The tail light of a racing quadcopter, a bar 143 mm long that weighs under 15 g, must stand upright at the rear end of the craft's floor board. Taking the board's top and the light's forward face as datums, the light is fixed by two M2.5 x 6 screws from behind, 48 mm apart and 6 mm up, through its 1.6 mm circuit board. The floor board, also 1.6 mm thick, offers two 2.7 mm holes 39 mm apart and 3.5 mm forward, for M2.5 x 6 screws from below. The battery slides out over this piece, 13.5 mm above the board at a point 7 mm forward and rising rearward. Tail knocks are common; 1,500 a year.

Both pairs of screws need threads in a small piece that gets knocked, so it is milled from 6061-T6, which holds M2.5 threads directly, and anodised.

The body is 53 mm wide, 13 mm high and 7 mm deep. Two posts 10 mm wide each hold one thread from behind and one from below. Their axes are 4.5 mm apart, which leaves 2 mm of metal between the holes. The foot threads are 5.2 mm deep, for the 4.4 mm of screw that comes through the board.

Between the posts, a window of 33 x 8 mm saves about 5 g at the far end of the craft, where mass upsets the balance most. The top rail is only 3 mm thick and lies back against the light. At full depth, its front edge would leave the battery just 0.5 mm.

CAD program (CadQuery, mm):

```python
"""Light bar bracket. y points up from the floor board's top, z rearward from the light's forward face.

BOARD_TOP and BAR_Z are heights above the ground, of the floor board's top and of the light's screws.
"""

import cadquery as cq

BOARD_TOP = 9
BAR_Z = 15
BAR_SCREW_X = 24
BRACKET_W, BRACKET_H, BRACKET_T, BRACKET_POST, BRACKET_RAIL = 53, 13, 7, 10, 2.5
BRACKET_RAIL_T, BRACKET_FOOT_X = 3, 19.5
TAPPED_M25 = (5.2, 6.4, 2.05)


def both_sides(points):
    return [(s * x, y) for x, y in points for s in (1, -1)]


def blind_thread(d, sizes):
    """A tapped hole with its drilled end, from z = 0 down."""
    thread, drilled, drill = sizes
    hole = cq.Workplane("XY").circle(d / 2).extrude(-thread)
    return hole.union(cq.Workplane("XY").circle(drill / 2).extrude(-drilled))


bracket_window = (
    cq.Workplane("XY")
    .center(0, BRACKET_H / 2)
    .rect(BRACKET_W - 2 * BRACKET_POST, BRACKET_H - 2 * BRACKET_RAIL)
    .extrude(-BRACKET_T)
    .edges("|Z")
    .fillet(2.2)
)

screw_holes = (
    cq.Workplane("XY")
    .pushPoints(both_sides([(BAR_SCREW_X, BAR_Z - BOARD_TOP)]))
    .circle(2.5 / 2)
    .extrude(-BRACKET_T)
)

# the top rail is thinner than the posts
rail_relief = (
    cq.Workplane("XY")
    .box(2 * BRACKET_W, BRACKET_H, BRACKET_T, centered=(True, False, False))
    .translate((0, BRACKET_H - BRACKET_RAIL, -BRACKET_RAIL_T - BRACKET_T))
)

bracket = (
    cq.Workplane("XY")
    .center(0, BRACKET_H / 2)
    .rect(BRACKET_W, BRACKET_H)
    .extrude(-BRACKET_T)
    .edges("|Z and >Y")
    .fillet(1.5)
    .cut(bracket_window)
    .cut(screw_holes)
    .cut(rail_relief)
)

foot_hole = blind_thread(2.5, TAPPED_M25).rotate((0, 0, 0), (1, 0, 0), 90)
for x in (BRACKET_FOOT_X, -BRACKET_FOOT_X):
    bracket = bracket.cut(foot_hole.translate((x, 0, -BRACKET_T / 2)))

result = bracket
```
